This part closes one end of a 50 mm air cylinder and backs up its return springs. It sits on a 53 x 80 mm end face, whose bore axis is 39.5 mm from the lower edge, over four M5 threads on a 41 x 68 pattern centred on the bore; a 53 x 2 O-ring seals the joint, and the housing is 60 mm across round the bore. At the end of its stroke the piston's rim comes to 4.2 mm from the joint face. This end of the cylinder only breathes; the air pressure works on the piston's other side.

Three caged springs, 19.2 mm in diameter, stand on an 11.5 mm radius and must bear 16 mm outward of the joint face. Each pushes with up to 118 N and ends in a cup with a 12.5 mm bore, flared to 13.7 mm at the mouth. Loose in their cages, they stand 1.5 mm further out, and the cap must already be centred when it meets them. The outside gets damp and splashed. Yearly need: 20,000.

A domed shell with locating features inside, 20,000 times a year, is a die casting. I use A380, mill only the joint side and powder-coat the outside.

The dome starts at 60 mm, flush with the housing's bulge, and ends 18.5 mm out. With the springs bearing at 16 mm, that leaves a 2.5 mm end wall for about 350 N. The flange is 6 mm thick, with 5.5 mm screw holes.

Six ribs inside the wall run on as lugs, 3.5 mm past the joint face and milled to 49.9 mm across. The springs touch when the cap is still 1.5 mm off, so by then the lugs are 2 mm into the bore. Three cast cones, 2.5 mm high at 45 degrees, enter the spring cups and pull them into place.

The O-ring groove is 1.55 mm deep, which squeezes the 2 mm cord by 0.45 mm. Two shallow pockets in the joint face save metal.

The model, in FreeCAD:

```python
"""End cap. The origin lies on the bore's axis in the joint face; z points outward and y up."""

import FreeCAD as App
import Part
from FreeCAD import Vector
from math import cos, pi, radians, sin, tan

M5_CLEAR = 5.5
BODY_W = 53
BODY_H = 80
BODY_CORNER = 1.5
AXIS_Z = 39.5
BULGE_R = 30
BORE = 50
CAP_HOLES = (41, 68)
CAP_SEAL = (53, 2)
CAP_GROOVE_W, CAP_GROOVE_DEPTH = 2.6, 1.55
CAP_GROOVE_D = sum(CAP_SEAL)
CARTRIDGES, CARTRIDGE_CIRCLE_R = 3, 11.5  # the caged springs, and the radius they stand on
CAST_FILLET = 0.8
POST_D = 12.3
POST_PLAY = 0.2
CONE_H, CONE_ANGLE = 2.5, 45
CAP_H, CAP_FLANGE, FLANGE_DRAFT, FLANGE_EDGE = 18.5, 6, 1.5, 0.7
DOME_DRAFT, DOME_RIM, DOME_BLEND = 2.5, 2.5, 1.5
CAP_END_WALL, CAP_CORE_DRAFT, CAP_CORE_BLEND = 2.5, 3, 2
PILOT_LUGS, PILOT_D, PILOT_L, PILOT_CHAMFER, PILOT_RIB_R, PILOT_RIB = 6, BORE - 0.1, 3.5, 0.4, 24.2, (4.6, 5.6)
RELIEF_W, RELIEF_L, RELIEF_Y, RELIEF_DEPTH, RELIEF_DRAFT = 4.5, 27, 34, 3, 6
GUIDE_BORE = POST_D + POST_PLAY
GUIDE_LEAD = 0.6
ORIGIN, X, Z = Vector(0, 0, 0), Vector(1, 0, 0), Vector(0, 0, 1)


def slope(angle):
    return tan(radians(angle))


def polygon(points):
    """A flat face from its corners."""
    return Part.Face(Part.makePolygon(points + points[:1]))


def turned(points):
    """A solid of revolution about z from (radius, z) corners."""
    return polygon([Vector(r, 0, z) for r, z in points]).revolve(ORIGIN, Z, 360)


def drafted_block(width, length, corner, height, draft):
    """A block with round corners that stands on z = 0 and narrows upward."""
    x, y = width / 2 - corner, length / 2 - corner
    top = corner - height * slope(draft)
    across = polygon([
        Vector(-x - corner, -y, 0), Vector(x + corner, -y, 0),
        Vector(x + top, -y, height), Vector(-x - top, -y, height),
    ]).extrude(Vector(0, 2 * y, 0))
    along = polygon([
        Vector(-x, -y - corner, 0), Vector(-x, y + corner, 0),
        Vector(-x, y + top, height), Vector(-x, -y - top, height),
    ]).extrude(Vector(2 * x, 0, 0))
    corners = []
    for cx, cy, angle in ((x, y, 0), (-x, y, 90), (-x, -y, 180), (x, -y, 270)):
        centre = Vector(cx, cy, 0)
        corners.append(Part.makeCone(corner, top, height, centre, Z, 90).rotated(centre, Z, angle))
    return across.fuse([along] + corners).removeSplitter()


def cored(d, depth, draft, blend=CAST_FILLET):
    """A drafted pocket with a rounded floor of diameter d on z = 0, opening upward."""
    pocket = Part.makeCone(d / 2, d / 2 + depth * slope(draft), depth)
    return pocket.makeFillet(blend, [e for e in pocket.Edges if e.CenterOfMass.z < 0.01])


def channel(width, length, depth, draft):
    """A drafted slot with round ends and a rounded floor on z = 0, opening upward; its length lies along y."""
    r = width / 2
    top = r + depth * slope(draft)
    y = length / 2 - r
    middle = polygon([
        Vector(-r, -y, 0), Vector(r, -y, 0), Vector(top, -y, depth), Vector(-top, -y, depth),
    ]).extrude(Vector(0, 2 * y, 0))
    end = Part.makeCone(r, top, depth, Vector(0, y, 0), Z, 180)
    slot = middle.fuse([end, end.rotated(ORIGIN, Z, 180)]).removeSplitter()
    return slot.makeFillet(CAST_FILLET, [e for e in slot.Edges if e.CenterOfMass.z < 0.01])


def cap_casting(stock=0.0):
    """The end cap as it leaves the die, with stock on its joint face."""
    deck = CAP_H - CAP_END_WALL
    dome_r = lambda z: BULGE_R - z * slope(DOME_DRAFT)

    # with the blend at the foot of the dome, which runs out at its sides
    a = radians(DOME_DRAFT)
    blend_z = CAP_FLANGE + DOME_BLEND
    centre = Vector(dome_r(blend_z) + DOME_BLEND / cos(a), 0, blend_z)
    mid = (pi / 2 + a) / 2
    blend_start = centre - Vector(0, 0, DOME_BLEND)
    blend_mid = centre - Vector(sin(mid), 0, cos(mid)) * DOME_BLEND
    blend_end = centre - Vector(cos(a), 0, sin(a)) * DOME_BLEND
    before = Part.makePolygon([ORIGIN, Vector(BODY_H, 0, 0), Vector(BODY_H, 0, CAP_FLANGE), blend_start])
    blend = Part.Arc(blend_start, blend_mid, blend_end).toShape()
    after = Part.makePolygon([blend_end, Vector(dome_r(deck), 0, deck), Vector(0, 0, deck), ORIGIN])
    foot = Part.Face(Part.Wire(before.Edges + [blend] + after.Edges))
    flange = foot.revolve(ORIGIN, Z, 360)
    block = drafted_block(BODY_W, BODY_H, BODY_CORNER, deck + 1, FLANGE_DRAFT)
    flange = flange.common(block.translated(Vector(0, BODY_H / 2 - AXIS_Z, 0))).removeSplitter()
    flange = flange.makeFillet(FLANGE_EDGE, [
        e for e in flange.Edges
        if isinstance(e.Curve, Part.Line) and abs(e.CenterOfMass.z - CAP_FLANGE) < 0.01
    ])

    room = cored(BORE - 2 * deck * slope(CAP_CORE_DRAFT), deck + stock, CAP_CORE_DRAFT, CAP_CORE_BLEND)
    relief = channel(RELIEF_W, RELIEF_L, RELIEF_DEPTH + stock, RELIEF_DRAFT)

    cap = Part.makeCone(dome_r(0), dome_r(CAP_H), CAP_H)
    cap = cap.makeFillet(DOME_RIM, [e for e in cap.Edges if e.CenterOfMass.z > CAP_H - 0.01])
    cap = cap.fuse(flange).removeSplitter()
    if stock:
        joint = min(cap.Faces, key=lambda f: f.CenterOfMass.z)
        cap = cap.fuse(joint.extrude(Vector(0, 0, -stock))).removeSplitter()
    cap = cap.cut(room.rotated(ORIGIN, X, 180).translated(Vector(0, 0, deck)))

    foot_r = GUIDE_BORE / 2 + GUIDE_LEAD - POST_PLAY
    cone = Part.makeCone(foot_r, foot_r - CONE_H * slope(CONE_ANGLE), CONE_H, Vector(CARTRIDGE_CIRCLE_R, 0, deck), Vector(0, 0, -1))
    cap = cap.fuse([cone.rotated(ORIGIN, Z, i * 360 / CARTRIDGES) for i in range(CARTRIDGES)]).removeSplitter()

    # ribs on its wall end in lugs that centre the cap in the bore before it meets the springs
    rib = drafted_block(*PILOT_RIB, 2 * CAST_FILLET, deck + 1 + PILOT_L, CAP_CORE_DRAFT)
    rib = rib.rotated(ORIGIN, X, 180).translated(Vector(PILOT_RIB_R, 0, deck + 1))
    cap = cap.fuse([rib.rotated(ORIGIN, Z, (i + 0.5) * 360 / PILOT_LUGS) for i in range(PILOT_LUGS)]).removeSplitter()

    # half a turn about the diagonal lays the slot along x, open downward
    relief = relief.rotated(ORIGIN, Vector(1, 1, 0), 180)
    return cap.cut([relief.translated(Vector(0, y, RELIEF_DEPTH)) for y in (-RELIEF_Y, RELIEF_Y)])


casting = cap_casting()
pilot = turned([(PILOT_D / 2, 0), (BULGE_R, 0), (BULGE_R, -PILOT_L), (PILOT_D / 2 - PILOT_CHAMFER, -PILOT_L), (PILOT_D / 2, PILOT_CHAMFER - PILOT_L)])
cap = casting.cut(pilot)
groove = Part.makeCylinder((CAP_GROOVE_D + CAP_GROOVE_W) / 2, CAP_GROOVE_DEPTH).cut(
    Part.makeCylinder((CAP_GROOVE_D - CAP_GROOVE_W) / 2, CAP_GROOVE_DEPTH)
)
cap = cap.cut(groove)
holes = [
    Part.makeCylinder(M5_CLEAR / 2, CAP_H, Vector(x * CAP_HOLES[0] / 2, y * CAP_HOLES[1] / 2, -1))
    for x in (-1, 1) for y in (-1, 1)
]
cap = cap.cut(holes).removeSplitter()

result = cap
Part.show(result)
```
